Inside each end of a ceramic fuse housing, a contact blade needs an anchor that ties it to the end plate and keeps it central. Datum: the housing's axis at its end face.

- The blade's tenon, 5.9 × 18.9 mm with rounded corners, is centred 3 below the axis, upright. It will be staked cold into the anchor.
- Two M4 screws come through the end plate, 9 either side of the blade's centre and level with it.
- The anchor's outer face is flush with the housing's end and presses a seal around a blade slot 25.5 high.
- The housing's bore is 45 across. It has two ledges 5.1 deep, inward of which two flats stand 37 apart. The anchor must pass between these flats when turned a quarter turn, and then sit over the ledges.
- A pull on the blade gives 5.2 N·m, tipping it up or down.
- 400,000 are needed yearly.

The anchor must take screw threads and cold staking, and must hold its thickness closely. Half-hard brass strip of 5 mm does all three. It leaves 0.1 mm above the ledges, so the strip has to be rolled to within that. It is blanked and slotted in a press, then drilled and tapped.

The ends are arcs of 44.4 mm diameter about the housing's axis, which centre it in the bore with 0.3 mm of play all round. The height is 30 mm about the blade. That covers the seal's slot by 2.2 mm above and below, and reaches 18 mm from the axis, so the turned part passes the flats with 0.5 mm to spare. The corners are rounded to 3 mm.

The slot is 6 × 19 mm, which gives the tenon 0.1 mm of play before staking. It is wider than the strip is thick, which spares the punch. If the 5.2 N·m tips the part about its edge, 15 mm from the screws, each screw carries about 170 N. Seven turns of thread hold it.

The model, in OpenSCAD:

```openscad
// Blade foot. The origin is the blade's centre, 3 below the housing's axis, on the foot's inner face.
// y points up, and z out of the housing: the face at z = FOOT_T is flush with the housing's end.

$fn = 192;

BORE_D = 45;
BLADE_T = 6;
BLADE_DROP = 3;
TENON_H = 19;
TENON_R = 1;
FOOT_D = 44.4;
FOOT_H = 30;
FOOT_T = 5;
FOOT_R = 3;
BLADE_SCREW_PITCH = 18;
BLADE_SCREW_D = 4;

eps = 0.01;

module foot_outline() {
    offset(r = FOOT_R)
        offset(delta = -FOOT_R)
            intersection() {
                translate([0, BLADE_DROP])
                    circle(d = FOOT_D);
                square([BORE_D, FOOT_H], center = true);
            }
}

module tenon_outline() {
    offset(r = TENON_R)
        square([BLADE_T - 2 * TENON_R, TENON_H - 2 * TENON_R], center = true);
}

module foot() {
    difference() {
        linear_extrude(FOOT_T)
            difference() {
                foot_outline();
                tenon_outline();
            }
        for (x = [-1, 1] * BLADE_SCREW_PITCH / 2)
            translate([x, 0, -eps])
                cylinder(d = BLADE_SCREW_D, h = FOOT_T + 2 * eps);
    }
}

foot();
```
